When this switch snaps on, its crank lands on a push-in rubber buffer. The part wanted holds that buffer in the box's top right corner.

Datum: the crank's axis and the right wall's inner face.
- At rest the crank's arm points forward and 54° up. The buffer's axis is square to the arm, 26.5 mm out along it and 18.5 mm from the wall.
- The buffer, 12 mm across, seats 10.4 mm from the arm's centreline, on the upper rear side. Its stem needs a 4.5 mm hole in a 3 mm panel.
- The top wall's inner face is 39.2 mm above the axis. Its 1.5 mm flange lines the right wall and hangs 10.5 mm below that face.
- A conduit enters the top 34 mm from the right wall and 10 mm behind the axis, with a 37 mm locknut.
- A disc turns on the crank's axis, 4.25 to 7.25 mm from the right wall. Its finger reaches 24.2 mm from the axis and swings past the arm's upper rear side.
- Blow: 1 J, which squeezes the buffer about 2.5 mm. That makes a peak of about 2 x 1 J / 2.5 mm = 800 N by estimate, along the buffer's axis, 10,000 times.

Yearly need: 20,000.

The blow pushes up and back into a corner, so I tie the part to both of the corner's faces. It is a 3 mm S355 stamping, the thickness the buffer's stem calls for. A small plate carries the buffer, and its end bends 54° into a foot that lies flat under the top wall. The foot is 21.5 mm wide and 16 long, for spot welds, and it runs forward, away from the locknut.

The plate's right edge reaches the top wall's flange, 17 mm from the buffer's axis, and is fillet welded there. The foot stops 1.5 mm short of the flange to clear the wall's bend.

The foot's bend starts 9.2 mm from the buffer's axis and ends 12.8 mm from it, where the lever is longest. If the foot took the blow alone, the stress there would be 800 x 12.8 / (21.5 x 3² / 6) = 320 MPa, nine tenths of yield. The edge weld lowers that, and the part needs it for its margin. Round the buffer, the plate's free corners are rounded to keep clear of the conduit. Its lower edge slants up towards the right wall, and so passes the disc's finger with 2 mm to spare.

The model, in CadQuery:

```python
"""Buffer gusset. Carries the buffer across the top right corner, welded at its foot and at its side; x runs along the crank's arm when on, y to the left, z towards the arm. The origin is on the buffer's axis, at the plate's face away from the arm."""

from math import cos, radians, sin, tan
import cadquery as cq

SHEET, DOOR_T = 1.5, 1.2
BOX_W = 170
BOX_H = 194
DOOR_GAP = 1
DOOR_H = BOX_H + 2 * (DOOR_GAP + DOOR_T)
MID_Z = DOOR_H / 2
WALL_X = BOX_W / 2 - SHEET
END_DROP = 1
AXIS_Z = 154.5
LEVER_SWING = 120
FREE_PLAY = 70
BUFFER_D = 12
BUFFER_H = 8
BUFFER_STEM_D = 4.5
BUFFER_SQUEEZE = 0.6
BUFFER_X, BUFFER_AT, GUSSET_T, GUSSET_FOOT = 65, 26.5, 3, 16
CRANK_D = 6
CRANK_OFF = 4
BOTTOM_Z = MID_Z - BOX_H / 2 + END_DROP
CRANK_SWING = LEVER_SWING - FREE_PLAY
CRANK_ON = CRANK_OFF + CRANK_SWING
GUSSET_BACK = CRANK_D / 2 + BUFFER_H - BUFFER_SQUEEZE + GUSSET_T  # from the crank's arm when on


def on_bend(radius, angle):
    """Point of the foot's bend at that radius, the angle counted from the plate."""
    return radius * sin(angle), 2 * GUSSET_T - radius * cos(angle)


slope, r, edge = radians(CRANK_ON), BUFFER_D / 2, WALL_X - SHEET - BUFFER_X
top = (DOOR_H - BOTTOM_Z - SHEET - AXIS_Z - GUSSET_BACK * cos(slope)) / sin(slope)
root, foot_edge = top - BUFFER_AT - 2 * GUSSET_T * tan(slope / 2), edge - SHEET  # the foot clears the top wall's bend

plate = (
    cq.Sketch()
    .polygon([(-r, -r / 4), (0, -edge), (root - SHEET, -edge), (root, -foot_edge), (root, r), (-r, r), (-r, -r / 4)])
    .vertices("<X")
    .fillet(r)
    .reset()
    .circle(BUFFER_STEM_D / 2, mode="s")
)
foot = (
    cq.Workplane("XZ", origin=(root, r, 0))
    .moveTo(0, 0)
    .threePointArc(on_bend(2 * GUSSET_T, slope / 2), on_bend(2 * GUSSET_T, slope))
    .polarLine(GUSSET_FOOT, CRANK_ON)
    .polarLine(GUSSET_T, CRANK_ON + 90)
    .polarLine(GUSSET_FOOT, CRANK_ON + 180)
    .threePointArc(on_bend(GUSSET_T, slope / 2), (0, GUSSET_T))
    .close()
    .extrude(foot_edge + r)
)
gusset = cq.Workplane("XY").placeSketch(plate).extrude(GUSSET_T).union(foot)

result = gusset
```
